Holds the gear shifter of a driving simulator beside the rider's left hand. It branches off the post that carries the steering wheel. Datum: the point on the post's axis where the two axes meet, mm.

- Post: round steel tube, 45 outside, leaning 24° from upright toward the rider's left.
- Shifter deck: level steel plate, 132 square, underside 194 above the datum. Its centre is 180 toward the rider and 17 to the left. It is welded on.
- The lever's knob ends 339 above the datum and is pulled or pushed fore and aft with up to 200 N.
- The joint at the post should close without filler pieces.
- The rider's knee is near, so no sharp ends.
- 60 a year.

One straight tube does it. Leaning back at 45°, it rises 194 mm and ends 194 mm behind the post's axis, 14 mm beyond the deck's centre and well within the plate.

The section is 30 × 30 × 3 in S235. The lever's 200 N acts 339 mm above the foot: 68 N m on about 2.4 cm³ is 28 MPa.

The upper end is sawn at 45°, so it lies flat under the deck, and the plate covers it. The lower end is coped with a 45 mm cutter set along the post's axis, which leans in another plane than the strut. The tube then sits round the post and can be welded all the way without filler. It is coated together with the welded frame.

The part in CadQuery (millimetres):

```python
"""Shifter strut, drawn lying along x with the middle of its axis at the origin. The brief's datum is at x = -137.2.
In place, x points up and back, y up and forward, and z to the rider's left."""

import math
import cadquery as cq


def sin(angle):
    return math.sin(math.radians(angle))


def cos(angle):
    return math.cos(math.radians(angle))


def tan(angle):
    return math.tan(math.radians(angle))


class Cut:
    """A length of square tube along x. A mitre leans its end over y, a bevel over z."""

    def __init__(self, size, length, mitres=(0, 0), bevels=(0, 0), wall=3, corner=7):
        self.size = size
        self.length = length
        self.mitres = mitres
        self.bevels = bevels
        self.wall = wall
        self.corner = corner


PLATE = 5
BRACE_TUBE = 30
FLOOR_TUBE = 50
FLOOR_Z = 760
FLOOR_TOP = FLOOR_Z + FLOOR_TUBE
DECK = FLOOR_TOP + PLATE
POST_D = 45
POST_LEAN = 24
POST_AT = (-272.5, 180)
POST_RUNS = [(148, 0), (326, -POST_LEAN), (275, 0), (165, 71), (340, 90)]  # length and angle from upright, corner to corner
SHIFTER_STRUT_X = -305
SHIFTER_LEAN = 45
SHIFTER_Z = 1230
SHIFTER_FOOT = (SHIFTER_STRUT_X, POST_AT[1], DECK + POST_RUNS[0][0] + (POST_AT[0] - SHIFTER_STRUT_X) / tan(POST_LEAN))  # on the post's axis
SHIFTER_STRUT_CUT = Cut(BRACE_TUBE, (SHIFTER_Z - SHIFTER_FOOT[2]) / cos(SHIFTER_LEAN), (0, -SHIFTER_LEAN), corner=5)
SHIFTER_COPE = cq.Plane(
    origin=(-SHIFTER_STRUT_CUT.length / 2, 0, 0),
    normal=(cos(POST_LEAN) * cos(SHIFTER_LEAN), cos(POST_LEAN) * sin(SHIFTER_LEAN), sin(POST_LEAN)),
)  # z along the post


def bar(size, corner, half_length):
    section = cq.Sketch().rect(size, size).vertices().fillet(corner)
    return cq.Workplane("YZ").placeSketch(section).extrude(half_length, both=True)


def sawn(cut):
    half_length = cut.length / 2 + 2 * cut.size
    tube = bar(cut.size, cut.corner, half_length).cut(
        bar(cut.size - 2 * cut.wall, cut.corner - cut.wall, half_length)
    )
    for end, mitre, bevel in zip((-1, 1), cut.mitres, cut.bevels):
        plane = cq.Plane(origin=(end * cut.length / 2, 0, 0), normal=(1, -tan(mitre), -tan(bevel)))
        waste = cq.Workplane(plane).rect(8 * cut.size, 8 * cut.size).extrude(end * 4 * cut.size)
        tube = tube.cut(waste)
    return tube


# it sits on the control post
post = cq.Workplane(SHIFTER_COPE).workplane(offset=-POST_D).circle(POST_D / 2).extrude(3 * POST_D)

result = sawn(SHIFTER_STRUT_CUT).cut(post)
```
